- Extends an air port of a small gripper, so that a fitting up to 10 mm across can be used.
- Datum: the port's spot face, 6.2 mm across, sunk in the housing.
- Port: M3 x 0.5, full thread 4.5 mm deep. A gasket 4.8 mm across and 0.5 mm thick lies on the spot face, and should stay on the adapter when it is handled loose.
- Only 4.5 mm from the port's centre the housing rises to 5.6 mm above the spot face. The fitting must sit above that.
- Outer end: takes an M3 male fitting.
- Air: up to 0.6 MPa, about 3 cm³/s.
- Tightened with a small spanner. Supplied in a bag with each gripper, 6,000 a year.

A 10 mm fitting needs 5 mm round the port's centre and has 4.5 mm, so it must be lifted over the housing. With the 0.5 mm gasket, a 6.5 mm hexagon puts its outer face 7.0 mm above the spot face, 1.4 mm clear.

The hexagon is 5 mm across flats. Its corners measure 5.8 mm, so it turns inside the 6.2 mm spot face. Using hexagon bar means the flats need no milling: the part is turned, threaded, parted off, drilled and tapped. C360 brass cuts cleanly in such small threads, and nickel protects it.

The stud is 4 mm long and reaches 3.5 mm into the port, short of the thread's end. A neck of 2.3 mm behind the thread gives the die its run-out and holds the gasket.

A 1 mm bore passes 3 cm³/s at about 4 m/s, and leaves 0.65 mm of wall at the neck.

The part in CadQuery (millimetres):

```python
"""Port adapter. Hexagon extension for a port: M3 stud down from z = 0, M3 socket above.
z = 0 is the hexagon's face on the gasket, 0.5 mm above the port's spot face."""

import math
import cadquery as cq

PITCH = {1.6: 0.35, 2: 0.4, 2.5: 0.45, 3: 0.5}
DRILL_POINT = 118
EDGE = 0.5
BREAK = 0.2
PORT_M = 3
ADAPTER_AF, ADAPTER_L, ADAPTER_STUD = 5, 6.5, 4
ADAPTER_THREAD, ADAPTER_DRILL, ADAPTER_BORE = 4, 4.9, 1
ADAPTER_NECK_D, ADAPTER_NECK_W, ADAPTER_EDGE = 2.3, 1, 0.3  # the thread's relief, which keeps the gasket on
ADAPTER_FACE_R = 2.45


def point(d, angle=DRILL_POINT):
    """Length of a drill's point."""
    return d / 2 / math.tan(math.radians(angle / 2))


def core(m):
    """Tap drill of a metric thread."""
    return round(m - PITCH[m], 2)


def drilling(d, depth, wide=None, wide_depth=0, mouth=None, angle=90):
    """A hole down from z = 0: drilled d, opened to 'wide' by tap or reamer, its mouth countersunk at that angle."""
    wide = wide or d
    outline = [(0, 0), (mouth / 2, 0), (wide / 2, -point(mouth - wide, angle))] if mouth else [(0, 0), (wide / 2, 0)]
    if wide_depth:
        outline += [(wide / 2, -wide_depth), (d / 2, -wide_depth)]
    outline += [(d / 2, -depth), (0, -depth - point(d))]
    return cq.Workplane("XZ").polyline(outline).close().revolve(360, (0, 0, 0), (0, 1, 0))


def tapping(m, thread, depth, mouth, angle=90):
    return drilling(core(m), depth, m, thread, mouth, angle)


corner, stud = ADAPTER_AF / math.sqrt(3), PORT_M / 2
hexagon = cq.Workplane("XY").polygon(6, 2 * corner).extrude(ADAPTER_L, both=True)
adapter = (
    cq.Workplane("XZ")
    .polyline([
        (0, -ADAPTER_STUD), (stud - ADAPTER_EDGE, -ADAPTER_STUD), (stud, ADAPTER_EDGE - ADAPTER_STUD), (stud, -ADAPTER_NECK_W),
        (ADAPTER_NECK_D / 2, -ADAPTER_NECK_W), (ADAPTER_NECK_D / 2, 0), (ADAPTER_FACE_R, 0), (ADAPTER_FACE_R + EDGE, EDGE),
        (ADAPTER_FACE_R + EDGE, ADAPTER_L - EDGE), (ADAPTER_FACE_R, ADAPTER_L), (0, ADAPTER_L),
    ])
    .close()
    .revolve(360, (0, 0, 0), (0, 1, 0))
    .intersect(hexagon)
    .cut(tapping(PORT_M, ADAPTER_THREAD, ADAPTER_DRILL, PORT_M + BREAK).translate((0, 0, ADAPTER_L)))
    .faces("<Z").workplane(origin=(0, 0, 0))
    .hole(ADAPTER_BORE)
)

result = adapter
```
